In a blanking tool, the hardened punch's 60 mm head pushes up against a mild steel top plate with 44 kN, up to 60 times a minute. That plate has a 40 mm threaded hole right behind the head. We want something between them that keeps the soft plate and the thread's edge from being hammered.

From the punch's axis: the punch is held in a plate of 140 x 250. Four M16 screws at (±40, ±93) pull this plate up to the top plate, and two 10 mm dowels at (15, ±93) align the two. Screws and dowels pass through your part. At (±53, ±53) lie the loose heads of four rods, 16 across, which must not escape upwards.

Both faces carry load, so they have to be flat and parallel. Ten a year; it should be cheap to replace.

The average pressure is modest: 44,000 N on the ring between 60 and 40 is 28 MPa, which mild steel can carry. The trouble is repeated blows from a hard head on a soft face and a thread's edge. A thin hard sheet takes those and can be replaced.

I use hardened spring steel strip, 3 mm thick, and cut it by laser. It comes hard and flat, so there is no heat treatment to warp it and nothing to grind.

The outline is 140 x 250, like the plate below, so that the whole joint closes on one thickness. The screw holes are 17.5 and the dowel holes 11. Both are clearance holes, because the dowels align the two plates directly and this part locates nothing.

There are no holes over the rod heads, so the sheet itself keeps them in. Tumbling takes off the burrs, which would hold the faces apart.

The part in OpenSCAD (millimetres):

```openscad
// Backing plate.

$fn = 96;

DOWEL_X = 15;
SCREW_HOLE_D = 17.5;
PLATE = 250;
HOLDER_W = 140;
BACKING_T = 3;
BACKING_DOWEL_D = 11;
HOLDER_SCREW_X = 40;
HOLDER_SCREW_Y = 93;

eps = 0.01;

function four(x, y) = [[-x, -y], [x, -y], [x, y], [-x, y]];

HOLDER_SCREWS = four(HOLDER_SCREW_X, HOLDER_SCREW_Y);
HOLDER_DOWELS = [[DOWEL_X, -HOLDER_SCREW_Y], [DOWEL_X, HOLDER_SCREW_Y]];

module holes(points, d) {
    for (p = points)
        translate([p[0], p[1], -eps])
            cylinder(h = BACKING_T + 2 * eps, d = d);
}

difference() {
    translate([-HOLDER_W / 2, -PLATE / 2, 0])
        cube([HOLDER_W, PLATE, BACKING_T]);
    holes(HOLDER_SCREWS, SCREW_HOLE_D);
    holes(HOLDER_DOWELS, BACKING_DOWEL_D);
}
```
